A bicycle chain is sold open, and its rider joins the two ends at home with this piece. It then stays in for good as the joint's hinge pin.

Measured along the pin from the near plate's outer face:
- Near plate 0 to 1.2 mm, far plate 7.34 to 8.54 mm. Both are hardened, with 3.588 mm holes that must grip the pin.
- Between them, the other chain end: 3.718 mm bores, which must swing freely on it.
- The holes arrive out of line, and the piece must line them up itself.
- Tools: a hand chain tool with a flat anvil and a 60 to 90° cone point, and pliers.
- Finished joint: no more than 10.5 mm across.
- Pull across the joint: 3 kN at a standing start, 8 kN without breaking.
- Wet, muddy use with oil.
- One per chain, 200,000 a year.

Three jobs follow one another along the pin: lining up, gripping, locking. A 3.5 mm guide with a rounded nose goes in first. At 11.8 mm it is longer than the joint is wide, so every hole is lined up before anything tight enters.

The seat for the far plate is 3.63 mm, for 0.042 mm of interference. The body behind it is 3.64 mm, so that it still grips the near hole after the seat has passed. A 4.0 mm flange stops it there, and a dimple in its end centres the tool.

The guide then snaps off at a neck 2.5 mm across. This opens a 1.8 mm hollow in the 0.6 mm tail, which the cone point spreads over the far plate. The neck is 0.6 mm long, too short for a plate to drop in.

I head it from 16MnCr5 wire, then drill and neck it on a lathe. The hard case ends with the seat; the tail must stay soft to spread. Grinding, blackening and oil finish it.

The model, in OpenSCAD:

```openscad
/*
Connecting pin. The guide lines up the eyes, the body is pressed in, the guide snapped off, and the tail riveted over the far plate.

z = 0 is the flange's outer end; the near plate's outer face, from which the brief measures, is at z = FLANGE_L.
*/

$fn = 96;

INNER_WIDTH = 3.5;  // 3.4 at least
PIN_HOLE = 3.6;  // before plating, which leaves 3.588
PIN_TIGHT = 0.03;
PIN_D = PIN_HOLE + PIN_TIGHT;
PLATE_T = 1.2;
SIDE_GAP = 0.12;  // between nested plates, each side
CRANK = PLATE_T + SIDE_GAP;
NARROW_WIDTH = INNER_WIDTH + 2 * PLATE_T;
OUTER_WIDTH = NARROW_WIDTH + 2 * CRANK;
JOINER_L = 22;
JOINER_EDGE = 0.1;
FLANGE_D = 4;  // at the blunt end: stops on the near plate
FLANGE_L = 0.35;
BODY_D = PIN_D + 0.01;  // tight in the near eye after the seat has passed it, free in the collars
SEAT_PLAY = 0.15;  // inside the far plate, for the scatter of the cranks
TAIL_Z = FLANGE_L + OUTER_WIDTH;  // the far plate's outer face; the pin is hard up to here, and soft beyond
TAIL_D = PIN_HOLE - 0.05;  // tapers, and leads the seat into the eyes
TAIL_L = 0.6;
HOLLOW_D = 1.8;  // through guide, neck and tail: the chain tool's cone enters it and spreads the tail to 3.7 mm
HOLLOW_Z = TAIL_Z - 1;  // room for a cone of 60 to 90 degrees; its full width ends within the far plate, the drill's point 0.34 mm past the plate's inner face
HOLLOW_POINT = 0.3 * HOLLOW_D;  // the drill's
BODY_L = TAIL_Z + TAIL_L;
NECK_D = 2.5;
NECK_L = 0.6;  // shorter than a plate is thick, so that none drops into it
GUIDE_D = PIN_HOLE - 0.1;  // slides through the eyes by hand
FLARE_L = 1.5;  // the guide widens to the eyes' size before plating, 0.012 mm over the plated one, and centres each without lasting stretch
FLARE_LAND = 0.3;
TIP_D = 1.8;
TIP_L = 1.2;
TIP_R = 1;
DIMPLE_D = 2;  // centres the chain tool
DIMPLE_DEPTH = 0.5;

eps = 0.01;

// The connecting pin's side as [radius, z], from under the flange to the end of the flare, with the neck and its chamfered lips.
function joiner_side() =
    let (seat = TAIL_Z - PLATE_T - SEAT_PLAY,
         guide = BODY_L + NECK_L,
         taper = (PIN_D - TAIL_D) / 2 / TAIL_L)
    [
        [BODY_D / 2, FLANGE_L],
        [BODY_D / 2, seat - JOINER_EDGE],
        [PIN_D / 2, seat],
        [PIN_D / 2, TAIL_Z],
        [TAIL_D / 2 + taper * JOINER_EDGE, BODY_L - JOINER_EDGE],
        [TAIL_D / 2 - JOINER_EDGE, BODY_L],
        [NECK_D / 2, BODY_L],
        [NECK_D / 2, guide],
        [PIN_HOLE / 2 - JOINER_EDGE, guide],
        [PIN_HOLE / 2, guide + JOINER_EDGE],
        [PIN_HOLE / 2, guide + FLARE_LAND],
        [GUIDE_D / 2, guide + FLARE_L]
    ];

function arc(centre, r, from, to, steps = 16) =
    [for (i = [0:steps])
        let (a = from + (to - from) * i / steps)
        centre + r * [cos(a), sin(a)]];

// The tip's cone with both of its edges rounded.
function tip_side() =
    let (slope = atan2((GUIDE_D - TIP_D) / 2, TIP_L))
    concat(
        arc([GUIDE_D / 2 - TIP_R, JOINER_L - TIP_L - TIP_R * tan(slope / 2)],
            TIP_R, 0, slope),
        arc([TIP_D / 2 - TIP_R * tan((90 - slope) / 2), JOINER_L - TIP_R],
            TIP_R, slope, 90)
    );

module half() {
    difference() {
        polygon(concat(
            [
                [0, DIMPLE_DEPTH],
                [DIMPLE_D / 2, 0],
                [FLANGE_D / 2 - JOINER_EDGE, 0],
                [FLANGE_D / 2, JOINER_EDGE],
                [FLANGE_D / 2, FLANGE_L]
            ],
            joiner_side(),
            tip_side(),
            [[0, JOINER_L]]
        ));
        // hollow
        polygon([
            [-eps, HOLLOW_Z - HOLLOW_POINT],
            [0, HOLLOW_Z - HOLLOW_POINT],
            [HOLLOW_D / 2, HOLLOW_Z],
            [HOLLOW_D / 2, JOINER_L + eps],
            [-eps, JOINER_L + eps]
        ]);
    }
}

rotate_extrude() half();
```
